Swivel castors under a sorting robot bring up dust and paper scraps, and their holes in the floor would let fingers in. This part seals the space round one castor from the electronics above. Datum: swivel axis, heights from the deck.

- Castor: wheel 40 x 16, trailing 17, free to swivel all round, so it sweeps a radius of 38. Its plate is 50 square, top at 56, with M4 holes on a 38 square.
- The carrier bolts on above the plate. Up to 2 mm may lie between them.
- The castor passes a 90 mm hole in the chassis, at heights 15 to 18, and a 92 mm hole in the skirt below it.
- One of the two carriers rocks about a pivot 112 to the side and 46 high. Its castor moves 3 mm down and 5 mm up, and the part goes with it.
- Dry hall; two per robot, 6,000 a year.

A closed well that moves with the castor needs no seal, so the cup is clamped between the castor's plate and its carrier by the castor's own four screws. Its 1.5 mm top fits the 2 mm allowed there.

It is moulded in ABS and opens downward. The lower part is a dome of 84 outside. Inside that leaves 2.5 mm round the wheel's sweep. Outside it leaves nearly 3 mm to the chassis hole. The rocking carrier shifts the cup about 1.4 mm sideways at that height, so it does not touch, and the gap stays too small for a finger.

Above the dome a square turret, 56 outside, takes the 50 mm plate. A round body up to the top would take more room beside the carrier for nothing. The sides have 1.5 degrees of draft, and the rim is level with the underside of the skirt.

The part in CadQuery (millimetres):

```python
"""Castor cup."""

import math
import cadquery as cq

SKIRT_Z = 12
DRAFT = 1.5
CLEAR = {2: 2.2, 3: 3.4, 4: 4.5, 5: 5.5, 6: 6.6}  # ISO 273 clearance holes
CASTOR_D = 40
CASTOR_H = 56
CASTOR_HOLES = 38
CUP_T, CUP_D, CUP_DOME_R, CUP_TOP, CUP_TOP_R = 1.5, 84, 24, 56, 8  # a closed well round each castor's sweep
CARRIER_Z = CASTOR_H + CUP_T


def corners(x, y, about=(0, 0)):
    return [(about[0] + i * x, about[1] + j * y) for i in (1, -1) for j in (1, -1)]


CASTOR_SCREWS = corners(CASTOR_HOLES / 2, CASTOR_HOLES / 2)


def cup_form(inset=0):
    """A dome over the wheel's sweep and a turret round the castor's plate, or with an inset the room in them."""
    radius, axle, dome = CUP_D / 2 - inset, CASTOR_D / 2, CUP_DOME_R - inset
    slope = math.tan(math.radians(DRAFT))
    foot = radius + (axle - SKIRT_Z) * slope
    diagonal = dome * math.sqrt(0.5)
    well = (
        cq.Workplane("XZ")
        .moveTo(0, SKIRT_Z)
        .lineTo(foot, SKIRT_Z)
        .lineTo(radius, axle)
        .threePointArc((radius - dome + diagonal, axle + diagonal), (radius - dome, axle + dome))
        .lineTo(0, axle + dome)
        .close()
        .revolve(360, (0, 0), (0, 1))
    )
    height = CARRIER_Z - CUP_DOME_R
    flare = height * slope  # the turret widens downwards
    side = CUP_TOP - 2 * inset + 2 * flare
    base = cq.Sketch().rect(side, side).vertices().fillet(CUP_TOP_R - inset + flare)
    turret = (
        cq.Workplane("XY", origin=(0, 0, CUP_DOME_R - inset))
        .placeSketch(base)
        .extrude(height, taper=DRAFT)
    )
    return well.union(turret)


cup = (
    cup_form()
    .cut(cup_form(CUP_T))
    .faces(">Z")
    .workplane(origin=(0, 0, CARRIER_Z))
    .pushPoints(CASTOR_SCREWS)
    .hole(CLEAR[4])
)

result = cup
```
